A toy robot gets its expression from a brow that the child tilts by hand.

- It lies flat against the back of the head and turns on one screw midway between the eyes. The screw has an 8.9 mm shank, up to 9.2 mm across the two lands that lock its nut, and leaves 14 mm of its length for this part and a 6 mm nut.
- The eyes, in front of the head, are discs 46.6 mm across, centred 32 mm to each side at the screw's height. The brow has to show above them.
- Behind each eye's centre a nut stands 6 mm out of the face on which the brow lies. It is 16 mm across flats, with one flat facing up and inward at 45°.
- Tilt: at least 5° each way. Friction under the screw holds it.
- The child may bolt other pieces to it; the kit's holes are 32 mm apart.
- Soft, blunt and bendable in the hand.

One per robot, 100,000 a year.

Two arms rising at 45° pass between the nuts and come out above the eyes, so the brow is a right-angled strip hung by its corner. It is LDPE, 23 mm wide and 3 mm thick, with edges rounded to 0.8 mm.

Each arm has a hole 32 mm from the corner hole, on the kit's spacing. Its end reaches 34 mm above the screw, where the eyes stop at 23 mm.

Level, each arm's edge runs parallel to the nearest flat of a nut: 22.6 − 11.5 − 8 = 3.1 mm away. Tilting closes that gap at about 6.4°, so the nuts also serve as stops.

At 3 mm thick, LDPE bends easily in the hand. An 11 × 4.4 mm slot between the holes takes out less than a fifth of each arm's width, so it helps only a little. The valley between the arms has a 10.5 mm radius. A two-plate mould forms it all, gated at the corner, which the head hides.

The model, in build123d:

```python
"""Brow. A right-angle strip, hung by its corner hole."""

from build123d import *

PITCH = 32
HOLE_D = 9.6
HOLE_LEAD = 0.4
STRIP_W = 23
STRIP_T = 3
STRIP_EDGE_R = 0.8
SLOT_L, SLOT_W = 11, 4.4
DIMPLE_L, DIMPLE_W, DIMPLE_DEPTH, DIMPLE_OFFSET = 13, 5.2, 0.4, 6.7
BROW_SPREAD = 45
BROW_VALLEY_R = 10.5


def soft_strip(outline, holes, spans, dimpled):
    """A flat strip about z = 0. spans: (x, y, angle) between two holes, where a slot makes it a little easier to bend."""
    places = [Location((x, y), angle) for x, y, angle in spans]
    with BuildPart() as strip:
        extrude(outline, amount=STRIP_T / 2, both=True)
        fillet(strip.edges().filter_by(Axis.Z, reverse=True), STRIP_EDGE_R)
        with BuildSketch():
            with Locations(*holes):
                Circle(HOLE_D / 2)
            with Locations(*places):
                SlotOverall(SLOT_L, SLOT_W)
        extrude(amount=STRIP_T, both=True, mode=Mode.SUBTRACT)
        faces = strip.faces().filter_by(Plane.XY)
        chamfer([edge for face in faces for wire in face.inner_wires() for edge in wire.edges()], HOLE_LEAD)
        if dimpled:
            for side in (1, -1):
                with BuildSketch(Plane.XY.offset(side * STRIP_T / 2)):
                    with Locations(*places):
                        with GridLocations(0, 2 * DIMPLE_OFFSET, 1, 2):
                            SlotOverall(DIMPLE_L, DIMPLE_W)
                extrude(amount=-side * DIMPLE_DEPTH, taper=30, mode=Mode.SUBTRACT)
    return strip.part


angles = (90 - BROW_SPREAD, 90 + BROW_SPREAD)
ends = [Vector(PITCH, 0).rotate(Axis.Z, angle) for angle in angles]
with BuildSketch() as outline:
    for end in ends:
        SlotCenterPoint(end / 2, end, STRIP_W)
    valley = [v for v in outline.vertices() if abs(v.X) < 0.1 and v.Y > STRIP_W / 2]
    fillet(valley, BROW_VALLEY_R)
spans = [(end.X / 2, end.Y / 2, angle) for end, angle in zip(ends, angles)]

result = soft_strip(outline.sketch, [(0, 0), *ends], spans, dimpled=False)
```
